- Outer skin of the removable cover over a survey drone's batteries; 120 a year.
- Datum: body axis, y forward, z up, in mm. The cover fills the body's back between seams at y = 143.2 and 360, above a deck at z = 21.
- It continues the body's outline: half width 95 and height 60 at y = 140, 95 and 56 at 250, 92 and 51 at 335.
- A separate stiffening frame fits inside it for good. It closes both ends, rests on the seal and has screw wells of 6.2 bore at (±81, 152) and (±78, 351).
- A power key with a 20 × 38 body, long side along y, comes up at (67, 314), and its 25 × 43 lip lies over the cover. It must lift out first.
- A stop button with a 14 mm bezel sits at (-67, 314).
- Airflow of 20 m/s, sun and showers, -20 to 40 °C.

The frame does the stiffening and seals the rim, so this piece has to give the outside shape and keep showers out above. I form it in ASA with a 1 mm wall, in a hollow tool that sets the outer face, the one that must run on from the neighbouring covers. The sides lean in by at least 11°, which is ample for release.

The skin is 216.4 mm long, which leaves 0.2 mm to each seam line. Its lower edge stops 0.4 mm above the deck. If it touched there, it would hold the frame off its seal.

Two windows are routed after forming. The key's is 21 × 39 mm, 0.5 mm clear all round, and the button's is 16 mm, 1 mm clear of the bezel. The key's lip roofs its window by 2 mm all round, but the button's, left open, would let showers in, inside the frame's seal and right beside the batteries. So I bond a soft, clear silicone dome over it from outside, through which the button can still be pushed. Its hollow is 4 mm high, which keeps it off the button at rest, and its 26 mm flange bends to the curved skin and laps it by at least 4 mm all round. The bond is neutral-curing silicone, as common glues don't hold on the dome. Four 6.2 mm holes, drilled in a jig, continue the frame's screw wells, so the heads sink below the surface.

The part in CadQuery (millimetres):

```python
"""Battery hatch."""

import math
import cadquery as cq

POD_WALL = 1.0
NOSE_DOME = 190
POD_ROWS = [  # y, half width, height, depth, fullness above and below
    (548, 90, 48, 82, 2.7, 2.4), (335, 92, 51, 84, 3.0, 2.5), (250, 95, 56, 89, 3.2, 2.6), (140, 95, 60, 91, 3.2, 2.7),
    (0, 92, 60, 91, 2.6, 2.8), (-120, 87, 58, 88, 2.2, 2.8), (-230, 82, 53, 82, 2.3, 2.8), (-330, 74, 47, 73, 2.4, 2.6),
    (-410, 63, 40, 61, 2.4, 2.4), (-470, 49, 34, 46, 2.2, 2.2), (-520, 35, 30, 33, 2, 2), (-575, 25, 25, 25, 2, 2),
]
DECK = 21  # the ledge that the hatches lie on
HUMP_FRONT = 143
NOSE_SPLIT, HATCH_GAP = 360, 0.4  # hatch seams
KEY_AT = (67, 314)
KEY_CAP = (20, 38)
STOP_HOLE = 16
HATCH_SEAMS = (HUMP_FRONT + HATCH_GAP / 2, NOSE_SPLIT)  # rear and front
HATCH_SCREWS = [(81, 152), (78, 351)]
HATCH_WELL = 6.2


def ring(y, half, above, power, slope):
    """The upper half of a section across Y: widest at z = 0, leaning in from there by the draft; it reaches a little past z = 0."""
    mid = -0.3
    high = above - mid
    lean = min(slope * high, 0.6 * half)
    turns = [k * math.pi / 400 for k in range(401)]
    rise = [abs(math.sin(t)) ** (2 / power) if 0 < k < 400 else 0 for k, t in enumerate(turns)]
    fine = [
        cq.Vector((half - lean * r) * math.copysign(abs(math.cos(t)) ** (2 / power), math.cos(t)), y, mid + high * r)
        for t, r in zip(turns, rise)
    ]
    run = [0]
    for a, b in zip(fine, fine[1:]):
        run.append(run[-1] + (b - a).Length)
    points, i = [fine[0]], 0
    for k in range(1, 12):
        s = run[-1] * k / 12
        while run[i + 1] <= s:
            i += 1
        points.append(fine[i] + (fine[i + 1] - fine[i]) * ((s - run[i]) / (run[i + 1] - run[i])))
    points.append(fine[-1])
    ways = [cq.Vector(-lean, 0, way * high).normalized() * (run[-1] / 12) for way in (1, -1)]
    arch = cq.Edge.makeSpline(points, tangents=ways, parameters=list(range(13)), scale=False)
    base = cq.Edge.makeLine(cq.Vector(-half, y, mid), cq.Vector(half, y, mid))
    return cq.Wire.assembleEdges([arch, base])


def evened(rows, count):
    """Rows at even steps, on curves that pass through the given ones without overshoot."""
    steps = [math.hypot(b[0] - a[0], max(abs(v - u) for u, v in zip(a[1:4], b[1:4]))) for a, b in zip(rows, rows[1:])]
    rates = [[(v - u) / h for u, v in zip(a, b)] for a, b, h in zip(rows, rows[1:], steps)]
    slopes = [rates[0], *([2 * p * q / (p + q) if p * q > 0 else 0 for p, q in zip(a, b)] for a, b in zip(rates, rates[1:])), rates[-1]]
    out = []
    for i in range(count):
        s, k = i * sum(steps) / (count - 1), 0
        while k < len(steps) - 1 and s > steps[k]:
            s, k = s - steps[k], k + 1
        t, h = s / steps[k], steps[k]
        out.append([(1 + 2 * t) * (1 - t) ** 2 * a + t * (1 - t) ** 2 * h * p + t * t * (3 - 2 * t) * b + t * t * (t - 1) * h * q for a, b, p, q in zip(rows[k], rows[k + 1], slopes[k], slopes[k + 1])])
    return out


def streamline(rows, wall, dome, count=40):
    """The upper half of a smooth body along y through rows from front to back, its front rounded over dome; with wall, the room inside it."""
    if wall:
        near = [(rows[max(k - 1, 0)], rows[min(k + 1, len(rows) - 1)]) for k in range(len(rows))]
        rows = [(r[0], *(r[i] - wall * math.hypot(1, (b[i] - a[i]) / (b[0] - a[0])) for i in (1, 2, 3)), *r[4:]) for r, (a, b) in zip(rows, near)]
        rows[0], rows[-1] = (rows[0][0] - wall, *rows[0][1:]), (rows[-1][0] - 0.5, *rows[-1][1:])
    y, *sizes, upper, lower = rows[0]
    rows = [(y - (dome - wall) * (1 - math.sqrt(1 - f * f)), *(f * s for s in sizes), upper, lower) for f in (0.08, 0.2, 0.3, 0.4, 0.5, 0.6, 0.7, 0.8, 0.87, 0.93, 0.97, 0.99, 1)] + rows[1:]
    slope = math.tan(math.radians(2))
    return cq.Solid.makeLoft([ring(y, half, above, upper, slope) for y, half, above, _, upper, _ in evened(rows, count)])


def pod_body(wall=0.0):
    return cq.Workplane(obj=streamline(POD_ROWS, wall, NOSE_DOME))


def both_sides(points):
    """A half outline, x > 0, and its mirror image."""
    return [*points, *((-x, y) for x, y in points[::-1])]


def hatch_zone(bottom, top):
    rear, front = HATCH_SEAMS
    return (
        cq.Workplane("XY")
        .box(240, front - rear - HATCH_GAP, top - bottom, centered=(True, False, False))
        .translate((0, rear + HATCH_GAP / 2, bottom))
    )


def hatch():
    wells = (
        cq.Workplane("XY", origin=(0, 0, DECK))
        .pushPoints(both_sides(HATCH_SCREWS))
        .circle(HATCH_WELL / 2)
        .extrude(40)
    )
    return pod_body().intersect(hatch_zone(DECK + HATCH_GAP, 90)).cut(pod_body(POD_WALL)).cut(wells)


def battery_hatch_windows():
    """For the key on the right and the stop button on the left"""
    key = (
        cq.Workplane("XY")
        .center(*KEY_AT)
        .rect(KEY_CAP[0] + 1, KEY_CAP[1] + 1)
        .extrude(90)
        .edges("|Z")
        .fillet(3.5)
    )
    # a soft silicone dome is bonded over it, against showers
    stop = cq.Workplane("XY").center(-KEY_AT[0], KEY_AT[1]).circle(STOP_HOLE / 2).extrude(90)
    return key.union(stop)


result = hatch().cut(battery_hatch_windows())
```
